On our powered chair a foam pad, 300 mm long and about 50 wide, forms each armrest. You're designing the piece between the pad and the 22 mm tube that carries it. Zero is the pad's front end.

The tube runs lengthwise underneath and ends 92 mm back. Two M5 screws come up through it, at 110 and 195 mm. On the right armrest a joystick is fitted by its flat bar, 44.6 × 10.9 mm, which slides in from the front and has an M5 thread 20 mm back, facing down. The left one has no joystick, but should be the same piece. Someone getting up puts 500 N on the very front of the pad. Rain and sweat get at it. That's 6,000 a year.

The joystick's bar wants a flat tube to slide into, and a flat tube is also a good base for the pad. So the rail is rectangular 6063-T6 tube, 50 × 16 × 2.5 mm, sawn to 300 mm and painted black. Its 45 × 11 mm inside takes the bar with little play.

In front of the first screw it overhangs 110 mm: 500 × 110 = 55 N·m. Less the hole there, the section modulus is about 1,300 mm³, so the stress is 42 MPa, which is low.

The wall is too thin to tap for M5, so two 7 mm holes underneath take rivet nuts. A 5.5 mm hole lets the joystick's screw in from below. Two 3.2 mm holes, 12 mm from the ends, hold plastic end caps where there is no joystick. All holes are in the lower wall, so the top stays whole for gluing the pad. Every rail gets all of them.

The part in CadQuery (millimetres):

```python
"""Arm rail. x runs to the rear, with the pad's front end at x = -263; z is the height above the floor."""

import cadquery as cq

TUBE_D = 22
REST_Z = 717
REST_SCREWS, REST_RAIL, REST_RAIL_X, CAP_SCREW = (-153, -68), (50, 16, 2.5), (-263, 37), 12
JOYSTICK_SCREW_X = -243
REST_TOP = REST_Z + TUBE_D / 2 + 1  # the rail stands on the heads of its rivet nuts
SIDES = (-1, 1)

HOLES = [
    *[(x, 7, 6) for x in REST_SCREWS],
    (JOYSTICK_SCREW_X, 5.5, 6),
    *[(x - s * CAP_SCREW, 3.2, 5) for s, x in zip(SIDES, REST_RAIL_X)],
]

wide, high, wall = REST_RAIL
length = REST_RAIL_X[1] - REST_RAIL_X[0]
section = cq.Workplane("YZ", origin=(REST_RAIL_X[0], 0, REST_TOP + high / 2))

rail = section.rect(wide, high).extrude(length).edges("|X").fillet(3)
bore = section.rect(wide - 2 * wall, high - 2 * wall).extrude(length).edges("|X").fillet(3 - wall)
rail = rail.cut(bore)

for x, d, depth in HOLES:
    rail = rail.cut(cq.Workplane("XY", origin=(x, 0, REST_TOP - 1)).circle(d / 2).extrude(depth + 1))

result = rail
```
